- **Role:** the joint between two moving pieces of a folding walking frame's lock, an arm that turns with the leg and a link below it.
- **Datum:** the link's top face.
- **Arm:** glass-filled nylon, 4 mm thick, lying just above the datum, with a 7.0 mm hole. It must turn freely through about 115°.
- **Link:** steel, 2.5 mm thick, with a 5.1 mm hole. The part stays fast in it.
- **Room:** the link sweeps over a tube whose top is 5.5 mm below the datum. Above the arm it is open, but sleeves and hands brush past.
- **Load:** 600 N sideways between arm and link.
- **Life:** folded several times a day, damp, never oiled.
- **Quantity:** 200,000 a year, each fitted in the finished frame.

The joint must be tight in the link yet loose in the arm, and a shouldered rivet gives both. The shoulder is 6.9 mm across and 4.4 mm long. It stands on the link, so riveting cannot pinch the 4 mm arm, which keeps 0.4 mm of end play.

Sideways, 600 N over 6.9 × 4 mm puts 22 MPa on the nylon. Below the shoulder a 5 mm shank fills the link. It is solid where the pieces meet, so it shears at 600 / 19.6 = 31 MPa.

Only the tail is hollow. It rolls over with a light blow and stands 1 mm below the link, which leaves 2 mm over the tube. The head is a low dome, 11 mm wide and 1.5 mm high, that spreads any lift on the arm and doesn't catch cloth. The part is cold headed in C10C and zinc plated.

The part in CadQuery (millimetres):

```python
"""Pivot rivet."""

import cadquery as cq

WIDE_PLAY = 0.4
CLOSE_PLAY = 0.1  # for the fits that carry the lock's load
RIVET_D = 5
RIVET_HEAD_H = 1.5
RIVET_ROLL_D = 7.5
RIVET_ROLL_H = 1
RIVET_BORE = 3.5
RIVET_BORE_IN = 0.5
ARM_T = 4
LINK_T = 2.5
PIVOT_HEAD_D = 11
PIVOT_HOLE = 7
PIVOT_D = PIVOT_HOLE - CLOSE_PLAY
PIVOT_SHOULDER = ARM_T + WIDE_PLAY
grip = LINK_T
head_d = PIVOT_HEAD_D
shoulder_d = PIVOT_D
shoulder = PIVOT_SHOULDER

rise = RIVET_HEAD_H - 0.5
dome = (head_d ** 2 / 4 + rise ** 2) / (2 * rise)

head = (
    cq.Workplane("XY", origin=(0, 0, shoulder))
    .circle(head_d / 2)
    .extrude(RIVET_HEAD_H)
    .intersect(cq.Workplane("XY", origin=(0, 0, shoulder + RIVET_HEAD_H - dome)).sphere(dome))
)
roll = (
    cq.Workplane("XY", origin=(0, 0, -grip))
    .circle(RIVET_ROLL_D / 2)
    .extrude(-RIVET_ROLL_H)
    .faces("<Z")
    .edges()
    .fillet(0.8 * RIVET_ROLL_H)
)
bore = (
    cq.Workplane("XY", origin=(0, 0, RIVET_BORE_IN - grip))
    .circle(RIVET_BORE / 2)
    .extrude(-(grip + RIVET_D))
)

result = (
    cq.Workplane("XY")
    .circle(shoulder_d / 2)
    .extrude(shoulder)
    .union(head)
    .union(cq.Workplane("XY").circle(RIVET_D / 2).extrude(-grip))
    .union(roll)
    .cut(bore)
)
```
